We need a bracket that joins a plate washer's lift to its washing head. Take the middle of the lift carriage's upright front face as datum; distances run forwards, x to the right, z up.

The carriage has M3 threads at x ±10, z ±7.5. At 17 mm a lead nut's flange lies on the bracket at z 21.5; its 10.2 mm barrel hangs through, and two M3 screws hold it at x ±8. At 55 mm a hose block stands at z 21.5, on M3 screws from below at x -4 and 24. At 95.5 mm two upright 4 mm pins at x ±45 guide the head, which rests on a seat at z -2.5. The head's back is at 91 mm and its front at 131 mm, and its drip teeth hang below the seat from 100 mm on. A wall at 67.5 to 69 mm has an opening from x -32 to 52.

The head weighs 2 N; a hand may pull with 15 N. Buffer splashes it, and ethanol wipes it. 1,000 a year.

All the faces lie across one line from carriage to pins, so a single 3 mm strip with three bends makes them: down the carriage, forward over the top, down behind the head and forward again as the seat. Stainless 304 stands the splashes without a coating that the pins' holes would break.

The strip is 58 mm wide where it passes the wall, which leaves 3 mm at the tighter side, and widens to 140 mm in front. The seat ends 0.5 mm short of the drip teeth.

The weakest section is at the lead nut, where the holes leave 41.3 mm of width. A 15 N pull and the head's 2 N act at most 114 mm in front of it, at the head's front: 1,940 N mm / (41.3 x 3² / 6) = 31 MPa, far below yield.

The pins' holes are reamed to 3.98 mm for a press fit after bending, so that the bends don't shift them. The nut's two screws get M3 threads, six turns in the sheet.

CAD program (build123d, mm):

```python
"""Head arm. The brief's datum lies at (0, 243, 119.5) here, and y runs backwards."""

from build123d import *

PIN_HOLE = 3.98
NEEDLE_Y = 126
HEAD_W = 28
COMB_T = 12
COMB_Y = NEEDLE_Y + HEAD_W / 2
COMB_Z = 110
TOOTH_T = 3
TOOTH_H = 7
FLOAT_PINS = [(x, COMB_Y + 7.5) for x in (-45, 45)]
ARM_T, ARM_Z, ARM_BAR = 3, 141, 140
ARM_FRONT, SEAT_Y, SEAT_Z = COMB_Y + COMB_T + ARM_T, COMB_Y + TOOTH_T + 0.5, COMB_Z + TOOTH_H
SPLIT_X = 10
SPLIT_Y = 188
SPLIT_SCREWS = (-14, 14)
ARM_NECK = 58
UPRIGHT_Y = 256
RUNNER_H = 13
RUNNER_HOLES = (15, 20)
LIFT_Z = 119.5
LIFT_Y = 226
NUT_PCD = 16
NUT_BORE = 10.7
TAP_DRILL, TAP_RUN = {2: 1.6, 3: 2.5, 4: 3.3, 5: 4.2, 8: 6.8}, 1.5


def outline(*corners):
    """A face through corners (u, v) or (u, v, radius)."""
    with BuildSketch() as face:
        Polygon(*[c[:2] for c in corners], align=None)
        for u, v, *radius in corners:
            if radius:
                fillet(face.vertices().sort_by_distance((u, v, 0))[0], radius[0])
    return face.sketch


def facing(point, way):
    """The place at a point whose z axis points that way."""
    return Plane(point, z_dir=way).location


def bore(holes):
    """Cuts holes (place, diameter, depth, tapped); a tapped one has its drill run on below the thread."""
    for place, d, depth, tapped in holes:
        with Locations(place):
            Cylinder(d / 2, depth, align=DOWN, mode=Mode.SUBTRACT)
            if tapped:
                Cylinder(TAP_DRILL[d] / 2, depth + TAP_RUN, align=DOWN, mode=Mode.SUBTRACT)


def grid(*pitches):
    return [(u * pitches[0] / 2, v * pitches[1] / 2) for u in (-1, 1) for v in (-1, 1)]


Y = Vector(0, 1, 0)
DOWN = (Align.CENTER, Align.CENTER, Align.MAX)


def dowel_holes(places, z):
    """Reamed through a 3 mm sheet."""
    return [(Pos(x, y, z), PIN_HOLE, 6, False) for x, y in places]


def arm_blank():
    t, rear = ARM_T, UPRIGHT_Y - RUNNER_H
    with BuildPart() as arm:
        with BuildSketch(Plane.YZ):
            add(outline((SEAT_Y, SEAT_Z - t), (ARM_FRONT + t, SEAT_Z - t, 2 * t), (ARM_FRONT + t, ARM_Z - t, t), (rear - t, ARM_Z - t, t), (rear - t, LIFT_Z - 13), (rear, LIFT_Z - 13),
                        (rear, ARM_Z, 2 * t), (ARM_FRONT, ARM_Z, 2 * t), (ARM_FRONT, SEAT_Z, t), (SEAT_Y, SEAT_Z)))
        extrude(amount=ARM_BAR / 2, both=True)
        right = [(ARM_BAR / 2, SEAT_Y - 1), (ARM_BAR / 2, ARM_FRONT + 16, 2), (ARM_NECK / 2, ARM_FRONT + 16, 3), (ARM_NECK / 2, rear + 1)]
        with BuildSketch():
            add(outline(*right, *[(-c[0], *c[1:]) for c in reversed(right)]))
            with Locations((0, LIFT_Y)):
                Circle(NUT_BORE / 2, mode=Mode.SUBTRACT)
                with PolarLocations(NUT_PCD / 2, 2):
                    Circle(1.5, mode=Mode.SUBTRACT)
            with Locations(*[(SPLIT_X + x, SPLIT_Y) for x in SPLIT_SCREWS]):
                Circle(1.7, mode=Mode.SUBTRACT)
        extrude(amount=ARM_Z, mode=Mode.INTERSECT)
        with Locations(*[facing((x, rear, LIFT_Z + z), Y) for z, x in grid(*RUNNER_HOLES)]):
            Cylinder(1.7, t, align=DOWN, mode=Mode.SUBTRACT)
    return arm.part


moulding = arm_blank()
holes = dowel_holes(FLOAT_PINS, SEAT_Z)

with BuildPart() as piece:
    add(moulding)
    bore(holes)

result = piece.part
```
